Each slot of a servo motor's stator holds one side of two coils from different phases, with up to 700 V between them. This part closes the slot toward the rotor and keeps the two coils apart along the whole 99 mm of iron. It is pushed in lengthwise after winding. Measured from the shaft axis, the mouth opens at 15.5 mm, where it is 2.5 mm wide, and widens to 3 mm at 18.1 mm; the slot's floor is at 28.2 mm. A liner 0.2 mm thick covers these walls. The coils leave 1.8 mm between them. Nothing may stand into the rotor's bore. The winding is impregnated afterwards and may reach 130 °C. With nine slots a motor, the need is 36,000 a year.

The section is the same from end to end, so I have it extruded in PPSU and sawn to 99 mm. A moulding this long would need draft, and would be loose at one end of the slot. PPSU is still stiff at 130 °C.

The head follows the lined mouth with 0.02 mm of play a side. It is about 2.2 mm wide at the rotor end and 2.6 mm at the throat, so the mouth's own taper stops it from moving inward once the play is taken up. It begins 16.2 mm from the axis, 0.7 mm short of the bore. It needs that room: on so slight a taper, 0.02 mm of play a side lets the wedge slide 0.2 mm inward, and each further 0.01 mm a side that the extrusion comes out thin adds 0.1 mm. A wedge that began at 15.7 mm would slide level with the bore and leave nothing for the extrusion's tolerance. Beginning at 16.2 mm keeps it out of the bore with up to 0.06 mm of play a side.

From the head a 1.7 mm web runs out to 28.0 mm, almost to the liner on the slot's floor. It fills the 1.8 mm gap between the coils with just enough play to slide, and puts solid plastic between the phases. The impregnation then fixes it.

The model, in OpenSCAD:

```openscad
// Slot wedge.

$fn = 96;

SHEET = 0.5;
STACKS = 3;
SHEETS_A_STACK = 66;
STACK_L = SHEET * SHEETS_A_STACK;
ACTIVE_L = STACKS * STACK_L;
STATOR_BORE = 31;
TEETH = 9;
SHOE_BACK = 17.5;
SLOT_APEX = 28.2;
SLOT_MOUTH = 2.4;
SLOT_THROAT = 3;  // the mouth widens toward the slot, and so holds its wedge
LINER_T = 0.2;
WEDGE_TIP = 16.2;  // 0.7 short of the bore, since the wedge slides inward until the taper holds it
WEDGE_WEB = 1.7;
WEDGE_PLAY = 0.02;

SLOT_COS = cos(180 / TEETH);
SLOT_SIN = sin(180 / TEETH);
THROAT_R = (SHOE_BACK - SLOT_THROAT / 2 * SLOT_SIN) / SLOT_COS;

MOUTH_R = STATOR_BORE / 2 - 0.5;  // the mouth starts inside the bore
MOUTH_TAPER = atan((SLOT_THROAT - SLOT_MOUTH) / 2 / (THROAT_R - MOUTH_R));

// Half the width of the mouth at x, with its flanks moved inward by inset.
function mouth_half(x, inset = 0) =
    SLOT_MOUTH / 2 + (x - MOUTH_R) * tan(MOUTH_TAPER) - inset / cos(MOUTH_TAPER);

// Its head shuts the lined mouth, and its web parts the two phases that share the slot.
module wedge_section() {
    inset = LINER_T + WEDGE_PLAY;
    tip = mouth_half(WEDGE_TIP, inset);
    throat = mouth_half(THROAT_R, inset);

    polygon([
        [WEDGE_TIP, -tip],
        [THROAT_R, -throat],
        [THROAT_R, throat],
        [WEDGE_TIP, tip]
    ]);
    translate([WEDGE_TIP, -WEDGE_WEB / 2])
        square([SLOT_APEX - inset - WEDGE_TIP, WEDGE_WEB]);
}

linear_extrude(height = ACTIVE_L)
    wedge_section();
```
